Between the cast head of a robot arm and the plastic light ring that closes it we need a seal against dust and damp cloths.

Datum: the head's axis. The casting's rim is Ø68 outside with a 3.2 mm wall. Three bosses, 7 mm wide, run inward from the rim to M2.5 threads on a Ø52 circle, at 45°, 165° and 285°. The light ring is flat underneath, from Ø46 to Ø68. Round each screw it has a Ø4.6 stop, 1 mm high, that lands on the boss; so the gap is 1 mm everywhere.

The three screws are all that presses it, and the ring is thin and must not bow between them. The seal is renewed when the head is opened. 150 a year, plus spares.

Three screws and a thin ring leave little force, so the seal has to be soft: closed up by a third, not squashed hard. I cut it from 1.5 mm foam sheet, which the stops let down to 1 mm. A cutting die is cheap, and spares come off the same tool.

The band runs from Ø60.4 to Ø67.6. It covers the rim's wall, overhangs it by 0.6 mm inside, and stays 0.2 mm back from the outer edge so that no foam shows.

The screws lie inside the rim. At each boss the band widens into a lobe 8.6 mm wide that surrounds the screw on both sides. A Ø4.6 hole in each lobe fits over the stop, which also holds the gasket in place while the ring is fitted.

The part in build123d (millimetres):

```python
"""Head gasket. It lies on the rim, and runs round both sides of each screw."""

import math
from dataclasses import dataclass
from build123d import *

J5_SEAM = 45
J6_SEAM = 45                       # above J5
POSE = (-6, -11, -43, 0, -84, 0)   # from upright, about each drive's output
HEAD = {2: 3.8, 2.5: 4.5, 3: 5.5, 4: 7, 5: 8.5, 6: 10}


def circle(pcd, angles):
    return [(pcd / 2 * math.cos(math.radians(a)), pcd / 2 * math.sin(math.radians(a))) for a in angles]


def spaced(count, first):
    return [first + k * 360 / count for k in range(count)]


@dataclass(eq=False)
class Drive:
    """One size of joint. Its z is the axis, 0 at the seam."""
    name: str
    gear_size: int
    ratio: int
    screw: float          # thread of the neck, spline and mounting screws
    dowel: tuple          # diameter, length
    flange: tuple         # diameter, thickness
    pilot_d: float        # spigot that centres the next link
    neck: tuple           # bolt circle, count, screw length
    output: tuple         # bolt circle, count, thread, screw length
    unit: tuple           # gear unit: diameter, length
    race: tuple           # inner ring of its crossed roller bearing: diameter, width
    spline: tuple         # circular spline: pitch diameter, width, pilot, bolt circle, screw length
    plate: tuple          # gear plate: diameter, thickness
    mount: tuple          # bolt circle, places, screw length
    cup: tuple            # motor cup: diameter, flange, bottom
    bulkhead_t: float
    stator: tuple         # diameter, bore, stack, end turns
    bearing: tuple        # number, bore, outside, width, land of the inner ring
    seal: tuple           # input seal: bore, outside
    shaft: tuple          # bore, rotor seat, depth of the flat
    circlip: tuple        # DIN 471: groove, thickness, radial width
    tube: tuple           # cable tube: diameter, bore
    tube_bearing: tuple   # number, bore, outside, width
    brake: tuple          # diameter, width, bolt circle, screw length, N m
    encoder_d: float
    board: tuple          # diameter, centre hole, pillar height
    phases: tuple         # the motor's cores: distance from the axis, pitch and diameter of their holes in the board, diameter of a core
    cup_screws: tuple     # where the first of the two lies, length
    wire_d: float
    rotor_recess: tuple = (0, 0)   # in both faces of the rotor, whose rim reaches out past its hub: diameter, depth
    plate_trough: float = 0        # how deep the gear plate's spigot is hollowed for the front end turns

    def __post_init__(self):
        self.z_race = -self.flange[1] + RACE_RECESS
        self.z_spline = self.z_race - self.unit[1]
        self.z_plate = self.z_spline - self.plate[1]
        self.z_bulkhead = self.z_plate - self.cup[1]
        self.z_seat = self.z_bulkhead - self.bulkhead_t
        self.z_stack = self.z_plate - CUP_PILOT + self.plate_trough - 0.5 - self.stator[3]
        self.z_collar = self.z_stack - self.stator[2] + self.rotor_recess[1]
        self.z_floor = self.z_stack - self.stator[2] - self.stator[3] - 1
        self.z_cup = self.z_floor - self.cup[2]
        self.z_brake = self.z_cup - self.brake[1]
        self.z_board = self.z_brake - self.board[2]
        self.z_seal = self.z_spline - SPLINE_PILOT - OIL_SEAL[1]
        self.z_front_bearing = self.z_seal - self.bearing[3]
        self.z_rear_bearing = self.z_cup + LIP + WAVE_SPRING
        self.z_circlip = self.z_spline + self.spline[1]
        self.z_shaft = (self.z_circlip + self.circlip[1] + 2, self.z_brake + self.tube_bearing[3] + 0.5)
        self.z_motor_ring = self.z_brake - RING_GAP
        self.z_output_ring = self.z_motor_ring - RING_T - 2 * RING_GAP - SENSOR_T
        self.end_d, self.tail_d, self.hub_d = self.bearing[1] - 1, self.tube_bearing[2] - 1, self.tube_bearing[2] + 5
        self.boss_d = self.bearing[2] + 3
        self.tube_seat = self.tube_bearing[1]
        self.neck_angles = spaced(self.neck[1], 180 / self.neck[1])
        self.notch_w = HEAD[self.screw] + 0.6
        self.neck_holes = circle(self.neck[0], self.neck_angles)
        self.neck_dowel = circle(self.neck[0], [720 / self.neck[1]])
        self.neck_thread = self.neck[2] - self.flange[1] + 1
        self.output_holes = circle(self.output[0], spaced(self.output[1], 180 / self.output[1]))
        self.spline_holes = circle(self.spline[3], spaced(self.mount[1], 90))
        step = 360 / self.mount[1]
        places = circle(self.mount[0], spaced(self.mount[1], (90 + step / 2) % step))
        self.mount_dowel, self.mount_holes = places[:1], places[1:]
        self.mount_spot = self.mount[0] - self.cup[0] + 0.9
        self.spline_sink = self.screw + 0.3
        self.cup_holes = circle(self.plate[0] - 5.5, spaced(2, self.cup_screws[0]))
        self.brake_holes = circle(self.brake[2], spaced(3, 30))
        self.pillar_holes = circle(self.brake[2], spaced(3, 60))
        self.lead_r, self.lead_hole = self.brake[2] / 2 - 0.5, self.phases[3] + 0.5
        self.lead_holes = circle(2 * self.lead_r, (BRIDGE - LEAD_SPREAD, BRIDGE, BRIDGE + LEAD_SPREAD))
        self.head_holes = [tuple(Vector(self.brake[2] / 2 - 1, y).rotate(Axis.Z, READ_HEAD))[:2] for y in (-4, 4)]


RACE_RECESS = 1
SPLINE_PILOT = 2
CUP_PILOT = 1.5
LIP = 1.2
WAVE_SPRING = 0.8
OIL_SEAL = (3, 3)                  # radial height at the output, and width
BRIDGE = 120
READ_HEAD = 225
LEAD_SPREAD = 15                   # degrees between the motor's cores
RING_T = 3
RING_GAP = 0.5
SENSOR_T = 1.5
LARGE = Drive("Large", 25, 120, screw=4, dowel=(4, 12), flange=(103, 7), pilot_d=85, neck=(95, 8, 16), output=(50, 8, 6, 16),
              unit=(85, 44), race=(62, 14), spline=(63.5, 10, 67, 75, 20), plate=(96, 9), mount=(88, 12, 20), cup=(81, 4, 5), bulkhead_t=8,
              stator=(76, 50, 23, 4), bearing=(6805, 25, 37, 7, 28.8), seal=(28, 35), shaft=(19, 28, 0.8), circlip=(22.9, 1.2, 3),
              tube=(18, 14), tube_bearing=(6703, 17, 23, 4), brake=(71, 14, 62, 16, 2), encoder_d=39, board=(78, 20, 14),
              phases=(32, 12.8, 2.15, 3), cup_screws=(90, 10), wire_d=2.8, rotor_recess=(42, 3))
MEDIUM = Drive("Medium", 20, 120, screw=3, dowel=(3, 10), flange=(85, 5), pilot_d=69, neck=(78, 8, 12), output=(40, 8, 5, 12),
               unit=(70, 36), race=(50, 11), spline=(50.8, 7.5, 54, 62, 16), plate=(78, 7.5), mount=(70.5, 12, 16), cup=(65, 3, 5), bulkhead_t=6,
               stator=(60, 42, 17, 3), bearing=(6804, 20, 32, 7, 23.8), seal=(22, 28), shaft=(14, 23, 0.8), circlip=(18, 1.2, 2.5),
               tube=(13, 9), tube_bearing=(6701, 12, 18, 4), brake=(56, 10, 48, 12, 1.2), encoder_d=31, board=(64, 16, 12),
               phases=(26, 9, 1.75, 2.7), cup_screws=(90, 8), wire_d=2.2, rotor_recess=(36, 2), plate_trough=CUP_PILOT)
SMALL = Drive("Small", 14, 100, screw=2.5, dowel=(2.5, 8), flange=(68, 4.5), pilot_d=54, neck=(62, 6, 10), output=(30, 8, 3, 8),
              unit=(55, 29), race=(38, 9), spline=(35.6, 6, 40, 49, 14), plate=(62, 6.5), mount=(55, 6, 12), cup=(50, 2.5, 5), bulkhead_t=4.5,
              stator=(45, 27, 12, 3.5), bearing=(6802, 15, 24, 5, 17.9), seal=(17, 22), shaft=(11, 17.5, 0.6), circlip=(13.4, 1, 2.1),
              tube=(10, 7), tube_bearing=(679, 9, 14, 4.5), brake=(48, 10, 41, 12, 0.4), encoder_d=26, board=(49, 10, 12),
              phases=(20, 9, 1.15, 2.1), cup_screws=(15, 8), wire_d=1.8)
DRIVES = (LARGE, LARGE, MEDIUM, MEDIUM, SMALL, SMALL)
CLOCK = [math.remainder(-angle, 360 / s.neck[1]) for s, angle in zip(DRIVES, POSE)]


@dataclass(eq=False)
class Housing:
    """A barrel along -z from the seam, with a neck toward +x that flows into it."""
    drive: Drive
    barrel: tuple         # diameter at the seam, at the rim, length
    wall: float
    neck: tuple           # diameter, distance from the seam, length from the barrel's axis
    blend: tuple          # how far it runs along the barrel toward seam and rim, and degrees round it
    on: Drive = None      # the drive whose flange carries the neck
    spigot: float = 0     # or the length of a spigot
    inset: float = 4      # of the cover's screws from the rim
    turn: float = 90      # where the first of them lies, from the neck
    hub: bool = False     # it holds no drive, and is screwed to a flange at its seam
    clock: float = 0      # how far that flange's holes are turned
    pry: float = None     # where its rim has a flat to prise the cover off at, from the neck

    def radius(self, z):
        front, rear, length = self.barrel
        return (front - (front - rear) * (0.25 * -z / length + 0.75 * (z / length) ** 2)) / 2

    @property
    def neck_plane(self):
        return Plane((self.neck[2], 0, -self.neck[1]), x_dir=(0, 0, -1), z_dir=(-1, 0, 0))

    @property
    def pry_place(self):
        return Rot(0, 0, self.pry) * Pos(self.barrel[1] / 2 - PRY_FLAT[0], 0)

    @property
    def cover_holes(self):
        return circle(self.barrel[1] - 2 * self.inset, spaced(COVER_SCREWS, self.turn))


COVER_SCREWS, COVER_BOSS = 3, (7, 9)
FOAM_T = 1.5
FOAM_STOP = 4.6
PRY_FLAT = (0.7, 3)                # depth and height
TOOL_HEAD = Housing(SMALL, (75, 68, 99), 3.2, (75, J6_SEAM, J5_SEAM), (43, 45, 82), on=SMALL, inset=8, turn=45, clock=CLOCK[4])
h = TOOL_HEAD

r = h.barrel[1] / 2
with BuildPart() as part:
    with BuildSketch():
        Circle(r - 0.2)
        Circle(r - h.wall - 0.6, mode=Mode.SUBTRACT)
        with PolarLocations(r - h.inset + 5, COVER_SCREWS, h.turn):
            SlotCenterToCenter(10, COVER_BOSS[0] + 1.6)
        Circle(r - 0.2, mode=Mode.INTERSECT)
        with Locations(*h.cover_holes):
            Circle(FOAM_STOP / 2, mode=Mode.SUBTRACT)
        if h.pry:
            with Locations(h.pry_place):
                Rectangle(h.wall, r, align=(Align.MIN, Align.CENTER), mode=Mode.SUBTRACT)
    extrude(amount=FOAM_T)

result = part.part
```
